Each end of a vacuum tool's beam carries two suction pads, one in front and one behind. The piece that spreads them is wanted, 160 a year. Positions count from its middle, square to the beam.

- Pad mounts at ±160 mm: bushes with an M20 × 1.5 shank, a 27 mm flange below and a thin nut, 30 mm across flats, above.
- Beam: 40 mm square, lying on top. A 10 mm plate above the beam has two holes for M6 screws at ±27 mm, which come down past the beam's sides.
- Load: up to 200 N at either pad, when a stiff panel hangs on two pads at opposite corners.
- It should be possible to shift it along the beam.

Clamping round the beam lets the bar be shifted and needs no hole in the beam. So the bar carries the threads: two M6 holes at ±27 mm, right through. With 10 mm of bar, 40 of beam and 10 of plate, an M6 × 60 screw ends flush below.

The weakest section is at those threads. A pad's 200 N acts 133 mm further out, which makes 27 N m. With 26 mm of width left and 10 mm of thickness, the stress is 61 MPa, comfortable for S235.

The width of 32 mm supports the 30 mm nut. At 360 mm long, the bar leaves nearly 10 mm of metal beyond each mount. The holes there are 20.5 mm, so the bush drops in and its nut holds it.

These are sizes of bright flat bar, so it is only sawn, drilled and tapped, and its faces are already true enough to clamp on.

The model, in build123d:

```python
"""Cross bar."""

import math
from build123d import *

COARSE = {4: 0.7, 5: 0.8, 6: 1, 8: 1.25, 10: 1.5, 12: 1.75, 16: 2, 20: 2.5}
FINE_20 = (20, 1.5)
Z = Vector(0, 0, 1)
SIDES = (-1, 1)
STANDING = (Align.CENTER, Align.CENTER, Align.MIN)
PAD_Y = 160
CROSS_W, CROSS_T, CROSS_L, CROSS_SCREWS = 32, 10, 360, 27


def half_section(*points):
    """A sketch of (radius, z) corners, to be revolved about Z."""
    with BuildSketch(Plane.XZ) as sketch:
        Polygon(*points, align=None)
    return sketch.sketch


def steps(*rows):
    """Corners of a stepped contour from rows of (diameter, from z, to z)."""
    return [corner for d, z0, z1 in rows for corner in ((d / 2, z0), (d / 2, z1))]


def aim(at, way, x=None):
    """The place at a point whose Z runs along way."""
    return Plane(Vector(at), x_dir=x, z_dir=way).location


def hole(at, along, d, depth, **more):
    return dict(at=tuple(Vector(at)), along=tuple(Vector(along)), d=d, depth=depth, **more)


def tapped(at, along, thread, depth, drilled=None):
    """A threaded hole; thread is a coarse size or (diameter, pitch). It is drilled three pitches deeper."""
    d, pitch = thread if isinstance(thread, tuple) else (thread, COARSE[thread])
    return hole(at, along, round(d - pitch + 0.001, 1), drilled or depth + 3 * pitch, tap=d, tap_depth=depth, pitch=pitch)


def drill(holes):
    """Cuts these holes, with their drill points, from the piece that is being built."""
    for h in holes:
        r = h.get("ream", h["d"]) / 2
        thread = steps((h["tap"], 0, h["tap_depth"])) + [(r, h["tap_depth"])] if "tap" in h else [(r, 0)]
        point = h["depth"] + h["d"] / 2 / math.tan(math.radians(h.get("angle", 118) / 2))
        cutter = Solid.revolve(half_section((0, 0), *thread, (r, h["depth"]), (0, point)).face(), 360, Axis.Z)
        add(aim(h["at"], h["along"]) * cutter, mode=Mode.SUBTRACT)


CROSS_BAR_HOLES = [
    *[hole((0, j * PAD_Y, CROSS_T), -Z, FINE_20[0] + 0.5, CROSS_T + 2) for j in SIDES],
    *[tapped((0, j * CROSS_SCREWS, CROSS_T), -Z, 6, CROSS_T + 2) for j in SIDES],
]

with BuildPart() as bar:
    Box(CROSS_W, CROSS_L, CROSS_T, align=STANDING)
    drill(CROSS_BAR_HOLES)

result = bar.part
```
